- Floor of a robot's electrical cabinet; about 25 kg rests on it. Mains, press and pendant plug in from below.
- Datum: middle of the underside, x to the right, y to the back.
- Side walls: inner faces at x = ±165.5, with flanges turned inward at front and back as far as x = ±143. Door and back lie against y = ±153.5.
- Supports: M8 screws at (±70, ±135).
- Fan, 92 mm square, on top at (-85, 35); M4 holes at 82.5 mm pitch. It draws air from below.
- M25 mains inlet at (121, 20); M20 sockets at (20, 60) and (65, 60).
- Switch bracket: two M4 screws from below at (110, -120) and (132, -120).
- M5 earth stud at (20, -90).
- The door's lower edge takes M4 screws at x = 0 and 98, 11 mm up.
- 120 a year, in oil mist and dust.

One laser-cut and bent sheet of 1.5 mm DC01 holds every opening in true position, with no drilling afterwards. It is welded between the side walls and powder coated with them.

Front and back edges turn up 22 mm. These flanges are 285 mm long, so they fit between the side walls' own flanges with 0.5 mm to spare at each end. They stiffen the sheet close to the M8 holes, whose centres lie 18.5 mm in from the flanges' outer faces, where the weight of 25 kg comes down at about 61 N a screw. The front flange has two 5.4 mm holes for pressed-in M4 nuts, which take the door's screws.

Under the fan I cut seven slots of 62 × 6 mm instead of one round hole. They pass the air through some 2,500 mm², and the bars between them keep fingers off the blades without a separate grille. But alone they would hold back neither oil mist nor dust, and the fan would blow both over the electrics. So a 92 mm fan filter sits under the slots, on the fan's own four M4 holes, with screws longer by the thickness of its frame. Its mat catches the dust and the larger oil droplets; the finest mist still passes. As the mat clogs it chokes the air, so it has to be changed regularly; its cover snaps off from below, and the screws stay in.

CAD program (CadQuery, mm):

```python
"""Cabinet floor."""

import cadquery as cq

CLEAR = {3: 3.4, 4: 4.5, 5: 5.5, 6: 6.6, 8: 9}
CLINCH_HOLE = {3: 4.2, 4: 5.4, 5: 6.4}
STUD_HOLE = 5
LEAD_IN = 0.5
PROFILE = 40
STAND_D = 310
POST_Y = (STAND_D - PROFILE) / 2
CABINET_W = 334
CABINET_D = 310
CABINET_T = 1.5
SHELL_Y = CABINET_D / 2 - CABINET_T
SIDE_FLANGE, PAN_FLANGE = 24, 22
CABINET_FEET = [(x, y) for x in (-70, 70) for y in (-POST_Y, POST_Y)]
DOOR_SCREW_Z = (11, 198, 458, 716)
SILL_SCREW_X = (0, 98)
GLAND_THREAD = 25
BREAKER_Y = -142
BREAKER_X = 121
BREAKER_FEET = [(BREAKER_X + x, BREAKER_Y + 22) for x in (-11, 11)]
FAN_AT = (-85, 35)
FAN_PITCH = 82.5
INLET_AT, SOCKETS_AT, SOCKET_THREAD = (BREAKER_X, 20), [(20, 60), (65, 60)], 20  # in the floor, with room under it for the plugs
FLOOR_EARTH_AT = (20, -90)


def about(centre, points):
    return [(centre[0] + u, centre[1] + v) for u, v in points]


def square(pitch):
    return [(u * pitch / 2, v * pitch / 2) for u in (-1, 1) for v in (-1, 1)]


def cabinet_pan():
    """The floor's sheet: a flange at front and back, between the sides' flanges."""
    x = CABINET_W / 2 - SIDE_FLANGE - LEAD_IN
    channel = (
        cq.Workplane("XY")
        .box(2 * x, 2 * SHELL_Y, PAN_FLANGE, centered=(True, True, False))
        .edges("|X and <Z")
        .fillet(2 * CABINET_T)
        .faces(">Z or <X or >X")
        .shell(-CABINET_T)
    )
    return (
        cq.Workplane("XY")
        .rect(CABINET_W - 2 * CABINET_T, 2 * SHELL_Y - 6 * CABINET_T)
        .extrude(CABINET_T)
        .union(channel)
    )


sill_holes = (
    cq.Workplane("XZ", origin=(0, -SHELL_Y, 0))
    .pushPoints([(x, DOOR_SCREW_Z[0]) for x in SILL_SCREW_X])
    .circle(CLINCH_HOLE[4] / 2)
    .extrude(-CABINET_T)
)

floor = (
    cabinet_pan()
    .pushPoints(CABINET_FEET)
    .circle(CLEAR[8] / 2)
    .cutBlind(CABINET_T)
    .pushPoints(BREAKER_FEET + about(FAN_AT, square(FAN_PITCH)))
    .circle(CLEAR[4] / 2)
    .cutBlind(CABINET_T)
    .pushPoints([INLET_AT])
    .circle((GLAND_THREAD + 0.4) / 2)
    .cutBlind(CABINET_T)
    .pushPoints(SOCKETS_AT)
    .circle((SOCKET_THREAD + 0.4) / 2)
    .cutBlind(CABINET_T)
    # the fan draws its air from under the cabinet, through a filter held by the fan's own screws
    .pushPoints(about(FAN_AT, [(10 * k, 0) for k in range(-3, 4)]))
    .slot2D(62, 6, 90)
    .cutBlind(CABINET_T)
    .pushPoints([FLOOR_EARTH_AT])
    .circle(STUD_HOLE / 2)
    .cutBlind(CABINET_T)
    .cut(sill_holes)
)

result = floor
```
